In a coffee kiosk's pickup cell, a round platform carries a cup up and down on this upright, which is driven from below by a slide carriage. The carriage has a flat vertical face 50 mm high with two M4 threads, 10.5 mm deep, 15 mm above and below its centre; the platform's underside sits 309 mm above that centre and is held by one central M6 screw that reaches 9 mm below it. The upright passes through an 18 mm square collar in the wet cell floor, a hand may press on the platform with 200 N at 50 mm off centre, and 180 are needed a year.

A square bar lies flat against the carriage and cannot turn, so I saw 16 mm square 304 bar to 334 mm. It starts level with the carriage's lower end and runs up to the platform. In the 18 mm collar it has 1 mm of play on each side. Stainless suits the spills.

Two 4.5 mm cross holes, 10 and 40 mm from the lower end, take M4 × 25 screws that reach 9 mm into the carriage. The top has an M6 thread 16 mm deep on the axis, with 5 mm of steel round it.

A 200 N press at 50 mm gives 10 N m. At a cross hole, 11.5 mm of the width is left: 10,000 / (11.5 × 16² / 6) = 20 MPa. The top sways about 0.4 mm, less than the play in the collar. All three holes are drilled in one jig, but it doesn't set the platform's place over the carriage: each M4 screw has 0.25 mm of play all round, so the bar can lean sideways by 0.5 mm in 30, which is 0.5 / 30 × 309 = 5 mm at the platform. So before the platform goes on, the lift is run down, the bar is centred in the collar with a 1 mm shim on each side, and only then are the two screws tightened.

CAD program (build123d, mm):

```python
"""Stem. z runs up from its lower end, which lies 25 below the carriage's centre."""

from functools import cache
from build123d import *

SIDES = (-1, 1)
CUT = Mode.SUBTRACT
CLEAR = {2.5: 2.9, 3: 3.4, 4: 4.5, 5: 5.5, 6: 6.6, 8: 9, 10: 11}
COUNTER_Z = 1130
SHEET = 2
CELL_FLOOR_Z = 858
PLATFORM_T = 8
STEM = 16
STEM_TAP = 16
SLIDE_END = 12
CARRIAGE_L = 50
CARRIAGE_PITCH = 30
SLIDE_TOP = CELL_FLOOR_Z - 6
CARRIAGE_Z = SLIDE_TOP - SLIDE_END - CARRIAGE_L / 2


def outline(points, plane=Plane.XY):
    """A polygon; a third number rounds that corner."""
    with BuildSketch(plane) as sketch:
        Polygon(*[p[:2] for p in points], align=None)
        for p in points:
            if len(p) > 2 and p[2]:
                fillet(sketch.vertices().sort_by_distance((*p[:2], 0))[0], p[2])
    return sketch.sketch


def rectangle(x0, x1, y0, y1, r=0):
    return [(x0, y0, r), (x1, y0, r), (x1, y1, r), (x0, y1, r)]


def centred(w, h, r=0, at=(0, 0)):
    return rectangle(at[0] - w / 2, at[0] + w / 2, at[1] - h / 2, at[1] + h / 2, r)


def circles(points, d, plane):
    with BuildSketch(plane) as sketch:
        with Locations(*points):
            Circle(d / 2)
    return sketch.sketch


def prism(points, a, b, plane=Plane.XY, mode=Mode.ADD):
    extrude(outline(points, plane.offset(a)), b - a, dir=plane.z_dir, mode=mode)


def pins(points, d, a, b, plane=Plane.XY, mode=Mode.ADD):
    extrude(circles(points, d, plane.offset(a)), b - a, dir=plane.z_dir, mode=mode)


def holes(points, d, a, b, plane=Plane.XY):
    pins(points, d, a, b, plane, CUT)


def span(pair):
    return pair[1] - pair[0]


AXIS = [(0, 0)]
FRONT = Plane.XZ  # (x, z) outlines, drawn toward -y
STEM_Z = (CARRIAGE_Z - CARRIAGE_L / 2, COUNTER_Z + SHEET - PLATFORM_T)


@cache
def make_stem():
    with BuildPart() as part:
        prism(centred(STEM, STEM), 0, span(STEM_Z))
        holes([(0, CARRIAGE_L / 2 + s * CARRIAGE_PITCH / 2) for s in SIDES], CLEAR[4], -STEM, STEM, FRONT)
        holes(AXIS, 6, span(STEM_Z) - STEM_TAP, span(STEM_Z))
    return part.part


result = make_stem()
```
